Scaffolders tighten this nut with a 22 mm spanner to 50 N m, over and over for years outdoors, to close a clamp on a tube. It runs on an M14 x 2 bolt and presses with 18 kN on the floor of a round dish, 26 mm across and 2.5 mm deep, which is cut by a 15 mm slot open to one side. The bolt stands 23.9 mm above that floor, with burrs on its last 0.5 mm that keep the nut on, and the nut has to lift at least 5 mm before it meets them. Output is a million a year, and nobody deforms the nut at assembly.

Years of spanner work wear a soft hexagon, and since nothing is staked on this piece it can be hardened. It is formed and pierced from 23MnB4 wire, tapped, quenched, tempered and zinc-flake coated.

The hexagon is 22 mm across flats, and so 25.4 mm across corners. A collar of 25.5 mm, 3 mm thick, covers the corners and fits the 26 mm dish. It bridges the slot and bears on about 200 mm², which gives some 90 MPa at 18 kN.

The nut is 17 mm tall, which gives the spanner a deep grip. A 16 mm countersink at each end leads the thread in and leaves 15 mm engaged. The upper countersink also goes a little way over the burrs, so the nut lifts 7.4 mm before it stops. The hexagon's top corners are chamfered at 30 degrees.

CAD program (CadQuery, mm):

```python
"""Collar nut."""

from math import cos, radians, tan
import cadquery as cq

BOLT_D = 14
NUT_AF, NUT_H, NUT_TOP_D, NUT_SINK_D = 22, 17, 21, 16
COLLAR_D, COLLAR_H, COLLAR_R = 25.5, 3, 0.6


def slope(height, angle):
    return height * tan(radians(angle))


def nut_profile(bore):
    """Half of the nut's section over its corners, countersunk at both ends."""
    r, sink = COLLAR_D / 2, (NUT_SINK_D - bore) / 2
    return (
        cq.Workplane("XZ")
        .moveTo(NUT_SINK_D / 2, 0)
        .lineTo(r - COLLAR_R, 0)
        .tangentArcPoint((r, COLLAR_R), relative=False)
        .lineTo(r, NUT_H - slope(r - NUT_TOP_D / 2, 30))
        .lineTo(NUT_TOP_D / 2, NUT_H)
        .lineTo(NUT_SINK_D / 2, NUT_H)
        .lineTo(bore / 2, NUT_H - sink)
        .lineTo(bore / 2, sink)
        .close()
    )


nut = nut_profile(BOLT_D).revolve(360, (0, 0), (0, 1))
around_hexagon = (
    cq.Workplane("XY", origin=(0, 0, COLLAR_H))
    .circle(COLLAR_D)
    .polygon(6, NUT_AF / cos(radians(30)))
    .extrude(NUT_H)
)

result = nut.cut(around_hexagon)
```
